The carrier holds a small robot's sensor head and display in front of its chassis. 3,000 a year. Datum: floor under the axle, centreline; y rearward, z up, mm.

- Chassis tabs: top at z 30.5, x ±25 to ±34, M3 threads at x ±30.3, y -82.
- Two M3 stays from the chassis end at y -89.5, x ±14, z 43.
- Head bracket, 40 wide, stands on top at z 74.5, M3 screws from above at x ±16, y -76.5.
- Display: two 10 mm standoffs, M3, at x ±18.5, z 38, starting at y -91. Its four-wire lead must pass backwards near z 42.
- The head's lead runs back over the top towards y -54, between hood legs 48 apart.
- Add-on brackets with M3 holes 15 apart should fit the sides.

Worst load: 30 N backwards at z 97.5, on the head.

One folded piece links all these faces: 1.5 mm aluminium 5052-H32, laser-cut, bent in five strokes and anodised. Key holes are drilled in a jig.

The front plate stands against the stays with its face at y -91. From z 65.5 it slopes back at 48° into a roof at z 74.5, which carries the bracket and leads the head's cable back to y -54. The roof is 43 wide and passes between the hood's legs.

Cheeks folded back from the front plate stiffen it. Each has two tapped M3 holes 15 apart for add-ons, and ends in a foot on the chassis tab. The foot's holes are 3.4 mm, so the ends of the stays set how far forward it stands. A 14 × 10 window passes the display's lead.

A 12 mm slot through the slope leaves 31 mm of sheet, the weakest place: 30 N × 29 mm / 11.6 mm³ = 75 MPa, against about 160 at yield. The roof's rear edge has a notch.

The model, in FreeCAD:

```python
"""Carrier."""

import math
import FreeCAD as App
import Part
from FreeCAD import Vector

SHEET, BEND_R = 1.5, 1.5
BEND_ZONE = SHEET + BEND_R
M3 = 3
M3_LOOSE = 3.4
CORNER_R = 2
SLOPE = 48
TAB_Z = 30.5
CARRIER_Y, CARRIER_Z, CARRIER_KNEE, CARRIER_END = -91, 74.5, 65.5, -54
CARRIER_HALF, CHEEK_X, CHEEK_END, CHEEK_HOLE_Y, CHEEK_HOLES = 21.5, 25.5, -82.5, -86, (41.5, 56.5)
FOOT_X, FOOT_END, FOOT_SCREW = 35, -77.5, (30.3, -82)
CARRIER_SLOT, CARRIER_SLOT_END, CARRIER_NOTCH = 12, -80.5, -63
CARRIER_SLOT_FROM, LEAD_WINDOW_Z, LEAD_WINDOW_H = 4.2, 42, 10
STAY_X, STAY_Z = 14, 43  # two standoffs from the front wall to the carrier take a knock on the head
BRACKET_SCREW = (16, -76.5)
FACE_Z = 55
FACE_SCREW_X = 18.5
FACE_SCREW_DOWN = 17
SIDES = (1, -1)
X, Y, Z = Vector(1, 0, 0), Vector(0, 1, 0), Vector(0, 0, 1)
RUN = 1 / math.tan(math.radians(SLOPE))
UPHILL = App.Rotation(X, SLOPE).multVec(Y)
RAMP_NORMAL = App.Rotation(X, SLOPE).multVec(Z)
XY, XZ, YZ = App.Rotation(), App.Rotation(X, 90), App.Rotation(Vector(1, 1, 1), 120)


def both(points):
    """The points and their twins on the other side."""
    return [(side * p[0], *p[1:]) for p in points for side in SIDES]


def outline(corners):
    """A face through corners (x, y), rounded where a corner is (x, y, radius)."""
    points = [Vector(c[0], c[1], 0) for c in corners]
    bends = []
    for i, corner in enumerate(corners):
        point = points[i]
        if len(corner) == 2:
            bends.append([point])
            continue
        radius = corner[2]
        back = (points[i - 1] - point).normalize()
        ahead = (points[(i + 1) % len(points)] - point).normalize()
        half = back.getAngle(ahead) / 2
        reach = radius / math.tan(half)
        middle = point + (back + ahead).normalize() * (radius / math.sin(half) - radius)
        bends.append([point + back * reach, middle, point + ahead * reach])
    edges = []
    for bend, following in zip(bends, bends[1:] + bends[:1]):
        if len(bend) == 3:
            edges.append(Part.Arc(*bend).toShape())
        edges.append(Part.LineSegment(bend[-1], following[0]).toShape())
    return Part.Face(Part.Wire(edges))


def rounded_rectangle(x, y, width, height, radius):
    """A face centred on (x, y)."""
    w, h = width / 2, height / 2
    return outline([(x - w, y - h, radius), (x + w, y - h, radius), (x + w, y + h, radius), (x - w, y + h, radius)])


def folded(path):
    """The section of a folded sheet: path is one face, and the metal lies to its right."""
    points = [Vector(p[0], p[1], 0) for p in path]
    ways = [(b - a).normalize() for a, b in zip(points, points[1:])]
    face, back = [], []
    for point, before, after in zip(points, ways[:1] + ways, ways + ways[-1:]):
        behind = point + (before + after).cross(Z) * (SHEET / (1 + before.dot(after)))
        turn = before.cross(after).z
        radii = [(), ()] if abs(turn) < 1e-6 else [(BEND_R,), (BEND_ZONE,)][:: 1 if turn > 0 else -1]
        face.append((point.x, point.y, *radii[0]))
        back.append((behind.x, behind.y, *radii[1]))
    return outline(face + back[::-1])


def extruded(face, base, plane, way):
    """The face, drawn in XY, laid on a plane through base and extruded along way."""
    face.Placement = App.Placement(base, plane)
    return face.extrude(way)


def setback(angle):
    """From the outer corner of a bend to where its radius starts."""
    return BEND_ZONE * math.tan(math.radians(angle / 2))


foot_z, cheek_front = TAB_Z + SHEET, CARRIER_Y + BEND_ZONE
bottom, cheek_top = foot_z + BEND_R, CARRIER_KNEE - setback(90 - SLOPE)

# Front plate, slope and roof
section = folded([
    (CARRIER_Y, bottom),
    (CARRIER_Y, CARRIER_KNEE),
    (CARRIER_Y + (CARRIER_Z - CARRIER_KNEE) * RUN, CARRIER_Z),
    (CARRIER_END, CARRIER_Z),
])
plate = extruded(section, X * -CARRIER_HALF, YZ, X * (2 * CARRIER_HALF))
roof_corners = [
    e for e in plate.Edges
    if abs(abs(e.CenterOfMass.x) - CARRIER_HALF) + abs(e.CenterOfMass.y - CARRIER_END) < 0.01
]
plate = plate.makeFillet(CORNER_R, roof_corners)

# Cheek, folded back
section = folded([(CHEEK_X, CHEEK_END), (CHEEK_X, CARRIER_Y), (CARRIER_HALF - 1, CARRIER_Y)])
cheek = extruded(section, Z * bottom, XY, Z * (cheek_top - bottom))
cheek_corner = [
    e for e in cheek.Edges
    if abs(e.CenterOfMass.y - CHEEK_END) + abs(e.CenterOfMass.z - cheek_top) < 0.01
]
cheek = cheek.makeFillet(CORNER_R, cheek_corner)
for z in CHEEK_HOLES:
    cheek = cheek.cut(Part.makeCylinder(M3 / 2, SHEET, Vector(CHEEK_X - SHEET, CHEEK_HOLE_Y, z), X))

# Foot, folded out from the cheek
section = folded([(CHEEK_X, bottom + 1), (CHEEK_X, foot_z), (CHEEK_X + BEND_R + 1, foot_z)])
foot_bend = extruded(section, Y * cheek_front, XZ, Y * (CHEEK_END - cheek_front))
section = outline([
    (CHEEK_X + BEND_R, cheek_front),
    (FOOT_X, cheek_front, CORNER_R),
    (FOOT_X, FOOT_END, CORNER_R),
    (CHEEK_X + BEND_R, FOOT_END, 1),
])
foot = extruded(section, Z * TAB_Z, XY, Z * SHEET)
foot = foot.cut(Part.makeCylinder(M3_LOOSE / 2, SHEET, Vector(*FOOT_SCREW, TAB_Z)))

side = cheek.multiFuse([foot_bend, foot]).removeSplitter()
carrier = plate.multiFuse([side, side.mirror(Vector(0, 0, 0), X)]).removeSplitter()

# Slot through the slope, lead window, notch and screw holes
over, under = [
    Vector(0, CARRIER_Y, CARRIER_KNEE) + UPHILL * CARRIER_SLOT_FROM + RAMP_NORMAL * (way * BEND_ZONE)
    for way in SIDES
]
section = outline([
    (over.y, over.z),
    (under.y, under.z),
    (CARRIER_SLOT_END, under.z),
    (CARRIER_SLOT_END, CARRIER_Z + 1),
    (over.y, CARRIER_Z + 1),
])
cuts = [extruded(section, X * (-CARRIER_SLOT / 2), YZ, X * CARRIER_SLOT)]

window = rounded_rectangle(0, LEAD_WINDOW_Z, CARRIER_SLOT + 2, LEAD_WINDOW_H, CORNER_R)
cuts.append(extruded(window, Y * CARRIER_Y, XZ, Y * SHEET))
for x, z in both([(FACE_SCREW_X, FACE_Z - FACE_SCREW_DOWN), (STAY_X, STAY_Z)]):
    cuts.append(Part.makeCylinder(M3_LOOSE / 2, SHEET, Vector(x, CARRIER_Y, z), Y))

notch = rounded_rectangle(0, CARRIER_END, CARRIER_SLOT, 2 * (CARRIER_END - CARRIER_NOTCH), CORNER_R)
cuts.append(extruded(notch, Z * (CARRIER_Z - SHEET), XY, Z * SHEET))
for x, y in both([BRACKET_SCREW]):
    cuts.append(Part.makeCylinder(M3 / 2, SHEET, Vector(x, y, CARRIER_Z - SHEET)))

for tool in cuts:
    carrier = carrier.cut(tool)

result = carrier.removeSplitter()
Part.show(result)
```
